A small ducted quadcopter needs a cover that forms its back and the air inlets of its four rotors. Taking the floor midway between the rotors as datum (x left, y aft, z up), it meets the frame at z 21.5, where duct bands of 33.8 mm bore radius stand round axes at x ±50, y ±37.5. In the nose this seam climbs from y -63 to z 27 at y -73, and runs on level from there. Six 1.7 mm screws come from below at (±17.8, ±58) and (±37, 0), through the frame's bottom wall, whose top is at z 18. Snap-on guards hook under a 1 mm lip at radius 39.1, its top at z 25.5. In the nose, a camera 18.6 mm wide swings on 5 mm trunnions at y -66, z 32.5. A panel 20 × 32.6 mm sits in the back at y -35, and a battery whose top is at z 25 enters through the tail. Two latch arms beside it, 30 mm over their outsides and up to z 24.2, have 0.9 mm barbs that must catch behind the doorway's jambs. A vent of 16 × 7.2 mm, glued into each flank at y 38.4, z 31, lets cooling air out. Guards pass wall knocks into the lips. Height may not exceed 55 mm; 100,000 are made yearly.

The four inlets have to line up with the duct bands, so they belong in one piece with the back: an ABS injection moulding with 1 mm walls. Each bell mouth opens from 33.8 to 36.6 mm radius and ends in the lip for the guard's hooks. A 1.6 mm peg beside each mouth enters the frame and locates it there.

Shoulders sweep up from the deck between the ducts to the fuselage and stiffen the joint, with a 3 mm blend along the crease. The cheeks on both sides of the camera are notched from below and close the upper halves of the trunnion seats when the shell goes on. Two ribs under the back end at z 25.2, 0.2 mm over the battery, and hold it down. The panel's opening is recessed from inside, so that its flange cannot be pushed out. The notches lean 4° so that the mould can shut in them.

The model, in CadQuery:

```python
"""Upper shell."""

import math
import cadquery as cq

WALL, DRAFT = 1.0, 1.0
SHUT_OFF = 4  # the lean of every step in a parting, where the mould's halves shut on each other
COVE = WALL / 2  # in the corners between walls
ROTOR_X, ROTOR_Y = 50, 37.5
ROTORS = {"front left": (1, -1), "front right": (-1, -1), "rear right": (-1, 1), "rear left": (1, 1)}
Z_FLOOR, Z_SEAM, Z_LIP = 17, 21.5, 25.5
BORE_R, MOUTH_R, LIP_R = 33.8, 36.6, 39.1
PEG_R, PEG_AT, PEG_D = 36.3, 3, 1.6  # pegs that locate each bell mouth on its duct band
HALF_W, NOSE_Y, TAIL_Y, NECK_Y, CHEEK_Y = 16.3, -79, 62.5, 61.5, -39
SEAM_RAMP = [(-63, Z_SEAM), (-73, 27)]  # the seam climbs to the nose's foremost line
CHAMFER_X = 13
BACK = [(-79.3, 19, 3), (-79, 27, 3), (-78.5, 36, 3.3), (-76.6, 42, 4.4), (-72, 45.2, 5.6), (-63, 46.6, 6.4), (-52, 47, 6.8), (-36, 46.3, 6.8),
        (-19, 45.5, 6.5), (4, 43.3, 5), (33, 39, 3), (50, 36, 2), (58, 34, 1.5), (61.5, 30.5, 1), (62.4, 24, 0.5), (62.6, 19, 0.3)]
SPINE = [(-46, 46.8, 12), (-20, 45.5, 11.8), (4, 43.3, 10.8), (33, 39, 9.5), (50, 36, 8.8), (65, 32.6, 8)]
SHOULDER = [(11, 39, 36), (16.5, 37.6, 31), (20, 34.6, 25), (25, 31.6, 20), (32, 28.8, 15), (41, 26.8, 11), (49, 25.9, 9)]
SHOULDER_BLEND = 3
BAY_HALF, BAY_Y, BAY_R = 9.8, -55, 2.4
TILT_Y, TILT_Z, TRUNNION_D, TRUNNION_PLAY = -66, 32.5, 5, 0.1
PANEL_Y, PANEL_Z, PANEL_SLOPE, PANEL_W, PANEL_L = -35.2, 46.25, -2.6, 20, 32.6
PANEL_T = 1.0
VENT_AT = (14, 38.4, 31)
VENT = [(-8, 3.7), (6, 3.1), (8, -3.1), (-5, -3.5)]
SHELL_SCREWS = [(17.8, -58), (37, 0), (17.8, 58)]
BOSS_D = 3.8
PILOT_D = 1.35
BOARD_T = 1.0
PACK_HALF = 12.3
Z_PACK = 11
PACK_H = 14
PACK_PLAY = 0.2
LATCH_X = 15
LATCH_H = 5.7
DOOR_HALF = LATCH_X + 0.2
Z_PACK_BOARD = Z_PACK + 6.5


def lean(height, draft=DRAFT):
    return abs(height) * math.tan(math.radians(draft))


def both(points):
    """Each point and its mirror image across the centre line."""
    return [(s * x, y) for x, y in points for s in (1, -1)]


def together(*shapes):
    """Several shapes on one workplane, to be joined or cut in one go."""
    return cq.Workplane().newObject(shapes)


def rect(x0, x1, y0, y1, z=0, r=0):
    corners = [(x0, y0, z), (x1, y0, z), (x1, y1, z), (x0, y1, z)]
    face = cq.Face.makeFromWires(cq.Wire.makePolygon(corners, close=True))
    return face.fillet2D(r, face.Vertices()) if r else face


def slab(x0, x1, y0, y1, z0, z1, r=0, draft=DRAFT):
    """A block that has its size at z0 and narrows toward z1."""
    face = rect(x0, x1, y0, y1, z0, r)
    if not draft:
        return cq.Solid.extrudeLinear(face, cq.Vector(0, 0, z1 - z0))
    d = lean(z1 - z0, draft)
    return cq.Solid.makeLoft([face.outerWire(), rect(x0 + d, x1 - d, y0 + d, y1 - d, z1, r and r - d).outerWire()], True)


def post(x, y, z0, z1, d, draft=DRAFT):
    """A boss or core pin that has its diameter at z0 and narrows toward z1."""
    base, way = cq.Vector(x, y, z0), cq.Vector(0, 0, math.copysign(1, z1 - z0))
    if not draft:
        return cq.Solid.makeCylinder(d / 2, abs(z1 - z0), base, way)
    return cq.Solid.makeCone(d / 2, d / 2 - lean(z1 - z0, draft), abs(z1 - z0), base, way)


def contour(points, workplane):
    """A closed outline on the workplane; a point with a third value is the middle of an arc."""
    path, k = workplane.moveTo(*points[0]), 1
    while k < len(points):
        if len(points[k]) == 3:
            path = path.threePointArc(points[k][:2], points[k + 1])
            k += 2
        else:
            path = path.lineTo(*points[k])
            k += 1
    return path.close()


def turned(points):
    return contour(points, cq.Workplane("XZ")).revolve(360, (0, 0, 0), (0, 1, 0)).val()


def across(points, x0, x1):
    """A side profile (y, z) drawn out from x0 to x1."""
    return contour(points, cq.Workplane("YZ", origin=(x0, 0, 0))).extrude(x1 - x0).val()


def inset(points, depths):
    """A clockwise profile with each point moved inward."""
    out = []
    for k, (p, d) in enumerate(zip(points, depths)):
        a, b, c = (cq.Vector(*q[:2]) for q in (points[max(k - 1, 0)], p, points[min(k + 1, len(points) - 1)]))
        way = sum((v.normalized() for v in (b - a, c - b) if v.Length > 0), cq.Vector(0, 0, 0)).normalized()
        out.append((p[0] + way.y * d, p[1] - way.x * d))
    return out


def in_ducts(solid, angle=0):
    """The solid in each duct, its x pointing from the rotor's axis; the angle runs from outboard toward the nearer end of the aircraft."""
    c, s = math.cos(math.radians(angle)), math.sin(math.radians(angle))
    return [solid.moved(cq.Location((sx * ROTOR_X, sy * ROTOR_Y, 0), (0, 0, 1), math.degrees(math.atan2(sy * s, sx * c))))
            for sx, sy in ROTORS.values()]


def chamfered(rows, t):
    """A side profile lofted across the fuselage, with a chamfer down each side; t mm under the skin."""
    def wire(x, depths):
        points = [cq.Vector(x, *p) for p in inset(rows, depths)]
        run = [0]
        for a, b in zip(rows, rows[1:]):
            run.append(run[-1] + math.dist(a[:2], b[:2]))
        corner = cq.Vector(x, points[-1].y, points[0].z - 1)
        ends = [cq.Edge.makeLine(points[-1], corner), cq.Edge.makeLine(corner, points[0])]
        return cq.Wire.assembleEdges([cq.Edge.makeSpline(points, parameters=run), *ends])
    flat, side = CHAMFER_X - 0.6 * t, HALF_W + 0.3 - 1.15 * t
    top, low = [t] * len(rows), [max(r[2] + 0.3 * t, 1.1 * t) for r in rows]
    solid = cq.Solid.makeLoft([wire(-side, low), wire(-flat, top), wire(flat, top), wire(side, low)], True)
    edges = [e for e in solid.Edges() if abs(abs(e.positionAt(0.5).x) - flat) < 0.01]
    return solid.fillet(2.5 - t, sorted(edges, key=lambda e: e.Length())[-2:])


def spine(t=0.0):
    """The fuselage above the seam: sloping flanks behind, upright cheeks in front, under one arched back."""
    def section(y, h, w):
        half = [(HALF_W - 0.1 - t, 18), (HALF_W - 0.3 - t, Z_LIP - 0.4 - 0.3 * t), (w + 1.7 - t, h - 1.9 - 0.45 * t), (w - 0.9 - 0.7 * t, h + 0.9 - 0.75 * t),
                (w - 1.5 - t, h + 3)]
        return cq.Wire.makePolygon([(s * x, y, z) for s, side in ((1, half), (-1, half[::-1])) for x, z in side], close=True)
    flanks = cq.Solid.makeLoft([section(*row) for row in SPINE])
    def plan(z, w):
        half = [(w, NOSE_Y - 2), (w, CHEEK_Y - 0.5 * t), (w - 5, CHEEK_Y + 7 - 0.8 * t)]
        return cq.Wire.makePolygon([(s * x, y - lean(z - 18), z) for s, side in ((1, half), (-1, half[::-1])) for x, y in side], close=True)
    cheeks = cq.Solid.makeLoft([plan(z, HALF_W - t - lean(z - 18, 0.7)) for z in (18, 50)])
    roof = chamfered(BACK, t)
    if not t:
        return flanks.fuse(cheeks).intersect(roof).clean()
    cabin = flanks.intersect(roof).clean()  # inside, a cove runs along both edges of the roof
    edges = [e for e in creases(cabin, roof, flanks) if e.positionAt(0.5).z > Z_LIP + 3 and abs(e.positionAt(0.5).x) > 1]
    return cabin.fillet(COVE, edges).fuse(cheeks.intersect(roof).clean())


def shoulders(t=0.0):
    """The deck between the ducts, and the fairing that sweeps up from it to each flank."""
    def arch(x, h, half):
        foot = Z_LIP - 1.6
        points = [cq.Vector(x, half * u, foot - 1.15 * t + (h - foot) * rise)
                  for u, rise in ((-1, 0), (-0.6, 0.48), (-0.25, 0.9), (0, 1), (0.25, 0.9), (0.6, 0.48), (1, 0))]
        return cq.Wire.assembleEdges([cq.Edge.makeSpline(points), cq.Edge.makeLine(points[-1], points[0])])
    fairing = cq.Solid.makeLoft([arch(x - t * (x == SHOULDER[-1][0]), h, half) for x, h, half in SHOULDER])
    deck = slab(-ROTOR_X + t, ROTOR_X - t, -NECK_Y + t, NECK_Y - t, Z_SEAM - t, Z_LIP - t, draft=DRAFT if t else -DRAFT)
    if t:
        deck = cq.Workplane(obj=deck).edges(">Z").fillet(COVE).val()
    return deck.fuse(fairing, fairing.mirror("YZ"))


def blended_shoulders(back):
    """The shoulders on the spine, with a blend along each crease between them."""
    deck = shoulders()
    body = deck.fuse(back)
    edges = [e for e in creases(body, deck, back) if e.positionAt(0.5).z > 30 and abs(e.positionAt(0.5).x) > CHAMFER_X - 1]
    return body.fillet(SHOULDER_BLEND, edges).clean()


def bay(t=0.0, z0=Z_SEAM - 3, z1=50, draft=0.7):
    """The opening between the cheeks."""
    return slab(-BAY_HALF - t, BAY_HALF + t, -95, BAY_Y + t, z0, z1, BAY_R + t, -draft)


def below_seam(reach=150):
    half = HALF_W + 6
    nose = across([(SEAM_RAMP[0][0], 0), *SEAM_RAMP, (-reach, SEAM_RAMP[-1][1]), (-reach, 0)], -half, half)
    nose = nose.intersect(slab(-half, half, -reach, 0, 0, 30, draft=SHUT_OFF)).clean()
    return slab(-reach, reach, -reach, reach, -60, Z_SEAM, draft=0).fuse(nose)


def mouth():
    return turned([(0, 15), (BORE_R - 0.1, 15), (BORE_R, Z_SEAM), (34.7, 23.6, "arc"), (MOUTH_R, Z_LIP), (MOUTH_R + 9, Z_LIP + 16), (0, Z_LIP + 16)])


def mouth_outside():
    return [(BORE_R + WALL, Z_SEAM), (35.6, 23.1, "arc"), (MOUTH_R + 0.6, Z_LIP - WALL)]


PANEL = cq.Location((0, PANEL_Y, PANEL_Z), (1, 0, 0), PANEL_SLOPE)


def vent_window(reach=4):
    """The vent through the flank on the +x side."""
    return (
        cq.Workplane("YZ", origin=(VENT_AT[0] - 3.4, *VENT_AT[1:]))
        .polyline(VENT).close()
        .extrude(3.4 + reach)
        .edges("|X").fillet(1)
        .val()
    )


def panel_window(z0=-1.8, z1=2):
    return slab(-PANEL_W / 2 - 0.2, PANEL_W / 2 + 0.2, -PANEL_L / 2 - 0.2, PANEL_L / 2 + 0.2, z0, z1, 1.9, 0).moved(PANEL)


def latch_doorway():
    """The opening in the tail for the pack's two latch arms, whose barbs catch behind its jambs."""
    return slab(-DOOR_HALF - 0.05, DOOR_HALF + 0.05, NECK_Y - 2 * WALL, TAIL_Y + 3, Z_SEAM, Z_PACK_SEAM + LATCH_H + 0.3).fuse(
        slab(-DOOR_HALF, DOOR_HALF, NECK_Y - 2 * WALL, TAIL_Y + 3, Z_FLOOR + WALL, Z_SEAM, draft=-DRAFT))


def trunnion_notch(x, play=TRUNNION_PLAY):
    r = TRUNNION_D / 2 + play
    foot = r + lean(TILT_Z - 18, SHUT_OFF)
    return across([(TILT_Y - foot, 18), (TILT_Y - r, TILT_Z), (TILT_Y, TILT_Z + r, "arc"), (TILT_Y + r, TILT_Z), (TILT_Y + foot, 18)], -x, x)


def creases(solid, *bodies):
    """The solid's edges along which the skins of these bodies meet."""
    skins = [body.Shells()[0] for body in bodies]
    return [e for e in solid.Edges()
            if all(skin.distance(cq.Vertex.makeVertex(*e.positionAt(0.5).toTuple())) < 0.01 for skin in skins)]


def make_upper_shell():
    """Back, cheeks, shoulders and the four bell mouths in one moulding."""
    ring = turned([(30, Z_SEAM), *mouth_outside(), (LIP_R, Z_LIP - WALL), (LIP_R, Z_LIP), (30, Z_LIP)])
    ring_wall = turned([(0, 15), (BORE_R + WALL - 0.1, 15), *mouth_outside(), (MOUTH_R + 0.95, Z_LIP - 0.3), (MOUTH_R + 10.4, Z_LIP + 16), (0, Z_LIP + 16)])
    cabin = spine(WALL).cut(*in_ducts(post(0, 0, 15, Z_LIP, 2 * (BORE_R + WALL) - 0.4, 0)))
    room = shoulders(WALL).cut(*in_ducts(ring_wall)).fuse(cabin).cut(bay(WALL))
    room = room.fillet(COVE, creases(room, bay(WALL), chamfered(BACK, WALL)))

    back = spine()
    vent = vent_window()
    shell = (
        cq.Workplane(obj=blended_shoulders(back))
        .union(together(*in_ducts(ring)))
        .cut(together(*in_ducts(mouth())))
        .union(together(back))
        .cut(together(bay(), below_seam(), trunnion_notch(BAY_HALF + 2)))
        .cut(together(room))
        .cut(together(panel_window(), vent, vent.mirror("YZ")))
    )

    # the battery's doorway and the ribs that hold it down
    shell = shell.cut(slab(-PACK_HALF - 2 * PACK_PLAY, PACK_HALF + 2 * PACK_PLAY, TAIL_Y - 3, TAIL_Y + 3, Z_SEAM, Z_PACK + PACK_H + PACK_PLAY))
    shell = shell.cut(together(latch_doorway()))
    under_skin = chamfered(BACK, WALL / 2)
    ribs = [slab(x - 0.47, x + 0.47, 38, 57, Z_PACK + PACK_H + PACK_PLAY, 40, draft=-0.6).intersect(under_skin).clean() for x in (-6, 6)]
    rib_roots = cq.selectors.BoxSelector((5, 37, 32), (7, 58, 40)) + cq.selectors.BoxSelector((-7, 37, 32), (-5, 58, 40))
    shell = shell.union(together(*ribs)).edges(rib_roots).fillet(COVE)

    shell = shell.cut(together(
        slab(-PANEL_W / 2 - 1.3, PANEL_W / 2 + 1.3, -PANEL_L / 2 - 1.3, PANEL_L / 2 + 1.3, -2.2, -PANEL_T, 2.5, 0).moved(PANEL)))
    for x, y in both(SHELL_SCREWS):
        top = Z_LIP - 0.5 if y else 26.6
        boss = post(x, y, Z_FLOOR + WALL, top, BOSS_D - 0.2, -0.7).cut(*in_ducts(post(0, 0, 15, Z_SEAM, 2 * (BORE_R + WALL) + 0.6, 0)))
        shell = shell.union(together(boss)).cut(post(x, y, Z_FLOOR + WALL, top - 1.2, PILOT_D + 0.05, 0.5))
    peg = post(PEG_R, 0, Z_SEAM, Z_LIP - 0.5, 3.4, -DRAFT).cut(mouth()).fuse(post(PEG_R, 0, Z_SEAM, Z_SEAM - 2.8, PEG_D, 0))
    return shell.union(together(*in_ducts(peg, PEG_AT)))


Z_PACK_SEAM = Z_PACK_BOARD + BOARD_T

result = make_upper_shell()
```
